- **Job:** hold a depth camera behind the window in a robot's front cover, and frame its lenses.
- **Camera:** it seats against a flat plane, the datum. Three 12 mm lenses, 26 mm apart in a row, reach 13 mm ahead of it. Two ears take 2.9 mm tapping screws, 55 mm to each side of the middle.
- **Cover:** 3 mm ABS, curved both ways and leaning back. Its inner face is about 20 mm ahead of the datum at the middle. The opening is a round-ended slot, 102 × 28 mm, centred on the lenses.
- **Fixing to the cover:** from inside; no screw may show.
- **Surroundings:** splashes from outside. Inside, a water tank stands 24 mm behind the datum, 4 mm clear of the camera's back, and cables climb past both ends of the camera.
- **Number:** 200 a year.

The front has to match a doubly curved, leaning cover while the back stays flat and square to the camera's view. Sintered PA12 gives both in one piece without tools, which suits 200 a year.

The block is 122 × 40 mm, so it laps 10 mm past the slot at each end and 6 mm above and below for the glue. Its front follows the cover's inner face with 0.15 mm left for the glue.

A pocket the size of the slot goes back to a floor 9 mm thick. The lenses pass through 12.5 mm holes and stand 4 mm proud of that floor, still well behind the cover's outer face, where knocks don't reach them. The screws' pilot holes, 2.2 mm wide and 9 mm deep, lie just beyond the pocket's ends in solid material, so they don't show from outside.

The holes leave a gap of 0.25 mm all round each lens, which would lead splashes to the camera. A bead of neutral-cure silicone, 1 mm high on the pocket's floor, seals each gap. It is laid through the window once the camera is screwed on, and ends 3 mm behind the lens's tip, out of its view. To change the camera, the beads are first cut through from outside.

CAD program (CadQuery, mm):

```python
"""Window bezel, drawn where it sits in the robot: the front points to -y, z is the height above the floor,
and the camera's datum is the plane y = -282. The hull is the cover's outer face."""

import math
import cadquery as cq

SIDES = (1, -1)  # left, right
WALL = 3  # formed ABS
BOND = 0.15  # glue line
HULL_ROWS = [  # height, nose, half width, tail
    (100, 353, 268, 218),
    (290, 350, 274, 232),
    (480, 342, 273, 244),
    (670, 321, 263, 245),
    (860, 263, 241, 221),
    (1050, 178, 205, 163),
]
FRONT_FULLNESS, REAR_FULLNESS = 2.2, 1.8  # 2 is an ellipse
WINDOW_Z, WINDOW_LENGTH, WINDOW_HEIGHT, LENS_PITCH, LENS_D = 739, 102, 28, 26, 12


def sin(angle):
    return math.sin(math.radians(angle))


def cos(angle):
    return math.cos(math.radians(angle))


def hull_row(z):
    """Nose, half width and tail at a height, on one smooth curve through the rows."""
    weights = [math.prod((z - b[0]) / (a[0] - b[0]) for b in HULL_ROWS if b is not a) for a in HULL_ROWS]
    return [sum(w * row[k] for w, row in zip(weights, HULL_ROWS)) for k in (1, 2, 3)]


def hull_point(angle, z, inset=0):
    """The point of the hull in a direction from +x."""
    nose, half, tail = hull_row(z)
    length, n = (nose, FRONT_FULLNESS) if sin(angle) < 0 else (tail, REAR_FULLNESS)
    r = (abs(cos(angle) / (half - inset)) ** n + abs(sin(angle) / (length - inset)) ** n) ** (-1 / n)
    return cq.Vector(r * cos(angle), r * sin(angle), z)


def hull_section(z, inset, first, last):
    curve = cq.Edge.makeSpline([hull_point(first + (last - first) * k / 24, z, inset) for k in range(25)])
    return cq.Wire.assembleEdges([curve, cq.Edge.makeLine(curve.endPoint(), curve.startPoint())])


def front_hull(inset=0):
    return cq.Solid.makeLoft([hull_section(z, inset, 172, 368) for z in range(100, 1051, 95)])


WINDOW_FLOOR, WINDOW_BACK, CAMERA_SCREW_X = -291, -282, 55

window = (
    cq.Workplane("XZ", origin=(0, WINDOW_FLOOR, WINDOW_Z))
    .slot2D(WINDOW_LENGTH, WINDOW_HEIGHT)
    .extrude(40)
)

bezel = (
    cq.Workplane("XZ", origin=(0, WINDOW_BACK, WINDOW_Z))
    .rect(WINDOW_LENGTH + 20, WINDOW_HEIGHT + 12)
    .extrude(40)
    .edges("|Y")
    .fillet(12)
    .intersect(cq.Workplane(obj=front_hull(WALL + BOND)))
    .cut(window)
    .pushPoints([(k * LENS_PITCH, 0) for k in (-1, 0, 1)])
    .circle((LENS_D + 0.5) / 2)  # silicone seals the gap round each lens
    .cutBlind(12)
    .pushPoints([(s * CAMERA_SCREW_X, 0) for s in SIDES])
    .circle(2.2 / 2)
    .cutBlind(9)
)

result = bezel
```
